We need the section that encloses a motor's encoder and carries a brake behind it, keeping brake dust out. z = 0 is the joint with the rear bracket, z runs rearward, x points to the cable side.

- Bracket: spigot 81.9 × 1.5 mm; M3 threads at (38.5, 25) and its three quarter-turns.
- Encoder parts reach z = 14.3, and their 5 mm screw heads at (±10.4, 29.5) and (32, -15) reach 15.7; a socket at (24, 0) reaches 18.1. A board tongue 19.1 mm wide reaches x = 41.8 at z = 11.5 to 13.1, and its sockets must stay reachable from that side.
- Cable block: flat seat at x = 42.4, M3 screws at y = ±14, z = 7.5.
- Shaft 14 mm.
- Brake: seat at z = 23.5, bore 22 mm, M4 screws at radius 34 mm, 30°, 150° and 270°, reaching z = 16. Its 8.9 mm plug sleeve enters at (24, 0). Torque up to 6.1 N m.
- Cover: joint at z = 22, bore 82 mm, M3 screws at (25, 38.5) and quarter-turns, reaching z = 15.

Outline: 86 mm square, corners recessed 14 mm. Yearly need: 10,000.

The part is a cup whose floor is the dust wall. I cast it in A380, because the volume pays for a die and the bosses come free, then turn both ends, mill the cable seat and its opening, drill, tap and paint, with the turned faces, the threads and the plug sleeve's hole masked.

The floor runs from z = 19.5 to the brake's seat at 23.5. A 29 mm boss on its inside holds a 14 × 22 × 4 mm shaft seal. Three further bosses start at z = 15.5, so each M4 screw gets 7.5 mm of thread.

A 21.9 mm pilot, 5 mm high, centres the brake. At the front an 82 mm recess, 1.8 mm deep, fits over the bracket's spigot without bottoming.

The cable side is 4.4 mm thick at its two threads. Its 21 mm opening runs out to the rim, because the housing must slide over the board's tongue. A 9 mm hole admits the plug sleeve.

CAD program (CadQuery, mm):

```python
"""Encoder housing."""

from math import cos, radians, sin, tan
import cadquery as cq

FRAME, RECESS, LOBE_R, HOLLOW_R = 86, 14, 4, 6
REAR_L = 17.5
HOUSING_L = 22
TIE_AT, COVER_SCREW_AT = (38.5, 25), (25, 38.5)  # each set forms a pinwheel, one lobe of every corner
CLEAR = {2.5: 2.7, 3: 3.4, 4: 4.5}
TAP_DRILL = {2.5: 2.05, 3: 2.5, 4: 3.3, 5: 4.2}
LEAD_IN = 0.3
WALL, DRAFT, CORE_DRAFT, STOCK, ROOT_R = 2.5, 1, 2, 0.5, 0.8
REGISTER_D, REGISTER_H, REGISTER_DEPTH, FIT = 82, 1.5, 1.8, 0.1
SEAT_X, SEAT_WALL_X = 42.4, 38.3  # both faces of the wall under the cable block; its draft is milled off
HOUSING_HOLE_D = 16.5
SEAL_D = 22
SEAL_L = 4
SEAL_BOSS_D = 29
SEAL_BOSS_H = 3
WINDOW_W = 21
WINDOW_TO = 31.4
NOTCH_R = 2.2
COVER_THREAD_L = 8.5
COVER_DRILL_L = 10.5
POLES = 8
BRAKE_BORE = 22
BRAKE_PILOT_H = 5
BRAKE_CIRCLE = 34
BRAKE_BOSS_D = 8.3
BRAKE_BOSS_H = 4
BRAKE_SCREW_ANGLES = (30, 150, 270)
BRAKE_LEAD_AT = (24, 0)
BRAKE_LEAD_D = 9
BLOCK_SCREWS = [(along, across) for along in (7.5, 25) for across in (-14, 14)]


def polar(radius, angle):
    return radius * cos(radians(angle)), radius * sin(radians(angle))


def pinwheel(at):
    x, y = at
    return [(x, y), (-y, x), (-x, -y), (y, -x)]


TIE_SCREWS, COVER_SCREWS = pinwheel(TIE_AT), pinwheel(COVER_SCREW_AT)
BRAKE_SCREWS = [polar(BRAKE_CIRCLE, a) for a in BRAKE_SCREW_ANGLES]
HALF_SLOT = 180 / POLES
SEAL_AT = HOUSING_L - WALL - SEAL_BOSS_H


def turned(profile):
    """The profile of (radius, height) points revolved about z."""
    return cq.Workplane("XZ").polyline(profile).close().revolve(360, (0, 0, 0), (0, 1, 0))


def seat(diameter, mouth, floor):
    """A bored seat with a lead-in at its mouth."""
    r = diameter / 2
    return turned([(0, mouth), (r + LEAD_IN, mouth), (r, mouth + LEAD_IN), (r, floor), (0, floor)])


def tapped(size, thread_l, drill_l):
    """A blind tapped hole, down from the origin, that ends in its drill's point."""
    r = TAP_DRILL[size] / 2
    steps = [(0, 0), (size / 2, 0), (size / 2, thread_l), (r, thread_l), (r, drill_l), (0, drill_l + r * tan(radians(20)))]
    return turned([(radius, -depth) for radius, depth in steps])


def frame_outline():
    inner = FRAME - 2 * RECESS
    return (
        cq.Sketch()
        .rect(FRAME, inner)
        .rect(inner, FRAME)
        .clean()
        .vertices("not (>X or <X or >Y or <Y)")
        .fillet(HOLLOW_R)
        .reset()
        .vertices(">X or <X or >Y or <Y")
        .fillet(LOBE_R)
        .reset()
    )


def room_outline():
    """The inside of the casting: an octagon, cut short by the thick side."""
    half = FRAME / 2 - WALL
    return (
        cq.Sketch()
        .regularPolygon(half / cos(radians(HALF_SLOT)), 8, HALF_SLOT)
        .push([(SEAT_WALL_X + FRAME / 2, 0)])
        .rect(FRAME, FRAME, mode="s")
        .reset()
        .vertices()
        .fillet(2.5)
        .reset()
    )


floor = HOUSING_L - WALL
back = HOUSING_L + REGISTER_H
top = back + BRAKE_PILOT_H
r = (REGISTER_D - FIT) / 2
pilot_r = (BRAKE_BORE - FIT) / 2

# casting, with the register and the brake's pilot turned on its back
frame = cq.Workplane("XY", origin=(0, 0, -STOCK)).placeSketch(frame_outline()).extrude(HOUSING_L + STOCK, taper=DRAFT)
room = cq.Workplane("XY", origin=(0, 0, -STOCK)).placeSketch(room_outline()).extrude(floor + STOCK, taper=CORE_DRAFT)
spigots = turned([
    (0, HOUSING_L), (r, HOUSING_L), (r, back - LEAD_IN), (r - LEAD_IN, back),
    (pilot_r, back), (pilot_r, top - LEAD_IN), (pilot_r - LEAD_IN, top), (0, top),
])
inside = cq.Workplane("XY", origin=(0, 0, floor))
brake_bosses = inside.pushPoints(BRAKE_SCREWS).circle(BRAKE_BOSS_D / 2).extrude(-BRAKE_BOSS_H, taper=CORE_DRAFT)
seal_boss = cq.Workplane("XY", origin=(0, 0, floor)).circle(SEAL_BOSS_D / 2).extrude(-SEAL_BOSS_H, taper=10)
shaft_hole = cq.Workplane("XY", origin=(0, 0, floor)).circle(HOUSING_HOLE_D / 2).extrude(top + STOCK - floor, taper=CORE_DRAFT)

housing = (
    frame.union(spigots)
    .cut(room)
    .union(brake_bosses)
    .union(seal_boss)
    .edges()
    .filter(lambda edge: abs(edge.Center().z - floor) < 0.001)
    .fillet(ROOT_R)
    .cut(shaft_hole)
)

# rim and bored seats
rim_stock = cq.Workplane("XY", origin=(0, 0, -2 * STOCK)).rect(2 * FRAME, 2 * FRAME).extrude(2 * STOCK)
housing = (
    housing.cut(rim_stock)
    .cut(seat(REGISTER_D, 0, REGISTER_DEPTH))
    .cut(seat(SEAL_D, SEAL_AT, SEAL_AT + SEAL_L))
)

# the milled seat of the cable block, and its two tapped holes
through_wall = SEAT_WALL_X - SEAT_X - 1
block_holes = [(y, z - REAR_L) for z, y in BLOCK_SCREWS if z > REAR_L]
side_seat = cq.Workplane("YZ", origin=(SEAT_X, 0, 0)).rect(FRAME, FRAME).extrude(2)
side_holes = cq.Workplane("YZ", origin=(SEAT_X, 0, 0)).pushPoints(block_holes).circle(3 / 2).extrude(through_wall)
window = (  # open to the rim, so that it passes over the board's tongue
    cq.Workplane("YZ", origin=(SEAT_X, 0, 0))
    .rect(WINDOW_W, 2 * (WINDOW_TO - REAR_L))
    .extrude(through_wall)
    .edges("|X")
    .fillet(NOTCH_R)
)
housing = housing.cut(side_seat).cut(side_holes).cut(window)

# screws and the brake's lead
cover_thread = tapped(3, COVER_THREAD_L, COVER_DRILL_L)
for x, y in COVER_SCREWS:
    housing = housing.cut(cover_thread.translate((x, y, HOUSING_L)))

result = (
    housing.copyWorkplane(cq.Workplane("XY", origin=(0, 0, top)))
    .pushPoints(TIE_SCREWS)
    .hole(CLEAR[3])
    .pushPoints(BRAKE_SCREWS)
    .hole(4)
    .pushPoints([BRAKE_LEAD_AT])
    .hole(BRAKE_LEAD_D)
)
```
